Motor cables that are tugged or shaken must not pull on the winding. They lie side by side in an open channel, 17.4 mm wide, and stand 0.5 mm proud of its rear face, the datum; this piece closes the channel and presses them down flush. Beside the channel are two ears, 6 mm wide and 2.5 mm thick, with holes for M3 screws 27 mm apart, and in front of the ears are M3 threads 5.3 mm deep in aluminium, beyond which a drum turns. The firewall is 11.7 mm behind the datum. The cables run hot, and their sleeving must not be cut. A year's build takes 300.

A plain flat bar does the whole job, since the channel already sets the squeeze: when the bar meets the ears, the cables are pressed by 0.5 mm and no more. Its flat face has no edge inside the channel that could cut the sleeving; the two long edges cross the cables at the channel's ends, where sharp ones could cut it. So the rim of this face has a radius of 0.5 mm all round, as deep as the squeeze, which leaves 5 mm of the bar's width flat on the cables and the ears.

The thickness of 5 mm suits a stock screw. An M3 × 12 passes 5 mm of bar and 2.5 mm of ear, and enters the thread by 4.5 mm of its 5.3 mm, so its tip never comes out towards the drum. The 3 mm head then leaves 3.7 mm to the firewall.

The bar is 6 mm wide like the ears, with round ends 3 mm beyond the screw centres, 33 mm in all, and has two 3.4 mm holes. I mill it from phenolic laminate, which insulates and stands the cables' heat.

CAD program (FreeCAD, mm):

```python
"""Lead clamp. It closes the cables' channel, and presses them down flush."""

import FreeCAD as App
import Part
from FreeCAD import Vector

CLEARANCE = {3: 3.4, 4: 4.5, 5: 5.5}
LEAD_CLAMP_W, LEAD_CLAMP_T = 6, 5
LEAD_SCREW_SPAN = 27
LEAD_CLAMP_ROUND = 0.5  # as deep as the cables are pressed, so that no sharp edge meets their sleeving


def lead_bar():
    """The bar's outline, as wide as the ears beside the channel, with the holes for the two screws."""
    x, r = LEAD_SCREW_SPAN / 2, LEAD_CLAMP_W / 2
    outline = Part.Wire([
        Part.LineSegment(Vector(-x, -r, 0), Vector(x, -r, 0)).toShape(),
        Part.Arc(Vector(x, -r, 0), Vector(x + r, 0, 0), Vector(x, r, 0)).toShape(),
        Part.LineSegment(Vector(x, r, 0), Vector(-x, r, 0)).toShape(),
        Part.Arc(Vector(-x, r, 0), Vector(-x - r, 0, 0), Vector(-x, -r, 0)).toShape(),
    ])
    holes = [Part.Wire([Part.makeCircle(CLEARANCE[3] / 2, Vector(cx, 0, 0))]) for cx in (-x, x)]
    return Part.makeFace([outline] + holes, "Part::FaceMakerBullseye")


clamp = lead_bar().extrude(Vector(0, 0, -LEAD_CLAMP_T))
# The rim of the face that lies on the cables
rim = [e for e in clamp.Edges if abs(e.CenterOfMass.z) < 1e-6 and len(e.Vertexes) == 2]
clamp = clamp.makeFillet(LEAD_CLAMP_ROUND, rim)

result = clamp
Part.show(result)
```
